This is the upright hinge pin on which a whole underwater manipulator slews through 75 degrees. Two fixed plates, 15.88 mm thick and 101.6 mm apart, have 40 mm holes for it. Between them turns a yoke with two 40 mm bushes, each 26 mm long, centred 37.4 mm above and below the middle. If the straight arm is caught, its shoulder can tilt the yoke with 4.8 kN·m while the slewing cylinder adds 26 kN sideways at the middle. Below the lower plate there is a 60 mm hole to work through. It must come out for service after years in sea water. Twenty-four a year.

The tilting moment puts 41 kN on the pin at each plate, and the cylinder adds 13 kN. That 54 kN acts 21.3 mm from the nearest bush's middle and bends the pin with 1.15 kN·m. At 39.96 mm diameter this is 184 MPa.

Annealed 316 would come too close to its limit, so the bar is strain-hardened 316, which yields at 450 MPa. It needs no heat treatment and keeps its resistance to sea water. It is turned on a centre, ground and passivated.

The shank is 133.4 mm long, exactly the stack of plates and gap. One end has a head 56 mm across and 5 mm thick, and the other an M6 thread for a screwed cap. The head is uppermost and smooth, with nothing to pull on, so with the cap off the pin is driven up and out whole by a brass drift through the 60 mm hole. The plates are aluminium, and their corrosion could lock a stainless pin in so close a fit, so their holes are filled with waterproof grease before it goes in. A small groove under the head lets the grinding wheel run out, so the full diameter reaches to within about 2 mm of the head. The 0.04 mm of play lets it slide in by hand.

The model, in build123d:

```python
"""Azimuth pin, head up. z = 0 is under the head, 66.7 mm above the middle of the gap between the plates."""

from types import SimpleNamespace as Sizes
from build123d import *

UP = (0, 0, 1)
DOWN = (0, 0, -1)
PX = (1, 0, 0)
PY = (0, 1, 0)
PLATE = 12.7
THICK_PLATE = 15.88
PITCH = {3: 0.5, 4: 0.7, 5: 0.8, 6: 1, 8: 1.25, 10: 1.5, 12: 1.75, 16: 2}
BASE_GAP = 101.6
PIVOT_BUSH = Sizes(name="Pivot", bore=25, od=28, l=11.5, rim=35, flange=1.5)  # shoulder, elbow and pitch
SLEW_BUSH = Sizes(name="Slew", bore=40, od=44, l=26, rim=53, flange=2)  # azimuth and yaw, which carry a tilting moment
PIVOT_D = PIVOT_BUSH.bore
SLEW_D = SLEW_BUSH.bore
END_PLAY = 0.4
PIN_PLAY = 0.04
HEAD_T = 5
PIVOT_HEAD = 56
YAW_HEAD = 48
PIN_THREAD = 13
THRUST_GAP, SLEW_GAP = PIVOT_BUSH.flange + END_PLAY, SLEW_BUSH.flange + END_PLAY
FORE_IN = 60
FORE_OUT = FORE_IN + PLATE
UPPER_IN = FORE_OUT + THRUST_GAP
UPPER_OUT = UPPER_IN + THICK_PLATE
KNUCKLE_H = 24.5
CLEVIS_SLOT = 21
CLEVIS_W = 43
FORK_EAR = 16
FORK_IN = KNUCKLE_H + SLEW_GAP
FORK_OUT = FORK_IN + FORK_EAR
YAW_RAM_Z = FORK_OUT + CLEVIS_SLOT / 2
LARGE_EYE = Sizes(name="Large", pin=40, bush=44, d=60, w=30, head=YAW_HEAD)  # the longest of its pins is bent to 245 MPa at 207 bar
MEDIUM_EYE = Sizes(name="Medium", pin=30, bush=34, d=48, w=20, head=40)  # where a small cylinder's pin spans a whole link: 260 MPa
SMALL_EYE = Sizes(name="Small", pin=22, bush=25, d=37, w=20, head=30)  # in a close clevis
BELOW = (Align.CENTER, Align.CENTER, Align.MAX)


def spot(at, way=UP, across=None):
    """A place whose z points along way, and whose x along across."""
    return Plane(origin=at, z_dir=way, x_dir=across or (PY if abs(way[0]) > 0.9 else PX)).location


def drill(places, d, depth):
    """Holes that go down from each place."""
    with Locations(*places):
        Cylinder(d / 2, depth, align=BELOW, mode=Mode.SUBTRACT)


def tap(places, d, depth, pitch=None):
    """Blind threads; the core hole goes three pitches further."""
    pitch = pitch or PITCH[d]
    drill(places, d, depth)
    drill(places, round(d - pitch, 1), depth + 3 * pitch)


def half_section(*points):
    """The sketch of a turned piece, from (diameter, z), (diameter, z, chamfer) or (diameter, z, -radius)."""
    plain, breaks, outline = [Vector(p[0] / 2, p[1]) for p in points], [p[2] if len(p) > 2 else 0 for p in points], []
    for k, size in enumerate(breaks):
        neighbours = (plain[k - 1], plain[(k + 1) % len(plain)])
        outline += [plain[k] + (n - plain[k]).normalized() * size for n in neighbours] if size > 0 else [plain[k]]
    with BuildSketch(Plane.XZ) as section:
        with BuildLine():
            Polyline(*outline, close=True)
        make_face()
        for corner, size in zip(plain, breaks):
            if size < 0:
                fillet(section.vertices().sort_by_distance(corner)[0], -size)
    return section.sketch


def pin_section(d, grip, head):
    return half_section((0, -grip), (d - PIN_PLAY, -grip, 1), (d - PIN_PLAY, 0), (head, 0), (head, HEAD_T, 1), (0, HEAD_T))


def wheel_relief(d):
    """Lets the grinding wheel run out under a pin's head."""
    with Locations((0, 0, -1.02)):
        Torus(d / 2, 1, mode=Mode.SUBTRACT)


def pin(d, grip, head):
    with BuildPart() as bar:
        revolve(pin_section(d, grip, head), Axis.Z)
        wheel_relief(d)
        tap([spot((0, 0, -grip), DOWN)], 6, PIN_THREAD)
    return bar.part


PINS = {  # diameter, grip, head
    "Azimuth pin": (SLEW_D, BASE_GAP + 2 * THICK_PLATE, PIVOT_HEAD),
    "Main pin": (PIVOT_D, 2 * UPPER_OUT, PIVOT_HEAD),
    "Pitch pin": (PIVOT_D, 2 * FORE_OUT, PIVOT_HEAD),
    "Yaw pin": (SLEW_D, 2 * (FORK_OUT - HEAD_T), YAW_HEAD),
    "Upper ram pin": (LARGE_EYE.pin, 2 * UPPER_OUT, LARGE_EYE.head),
    "Sunk ram pin": (LARGE_EYE.pin, 2 * (FORE_OUT - HEAD_T), LARGE_EYE.head),
    "Base ram pin": (MEDIUM_EYE.pin, BASE_GAP + 2 * THICK_PLATE - HEAD_T, MEDIUM_EYE.head),
    "Forearm ram pin": (MEDIUM_EYE.pin, 2 * FORE_OUT, MEDIUM_EYE.head),
    "Tail pin": (SMALL_EYE.pin, YAW_RAM_Z + CLEVIS_W / 2 + KNUCKLE_H, SMALL_EYE.head),
    "Clevis pin": (SMALL_EYE.pin, CLEVIS_W, SMALL_EYE.head),
}

result = pin(*PINS['Azimuth pin'])
```
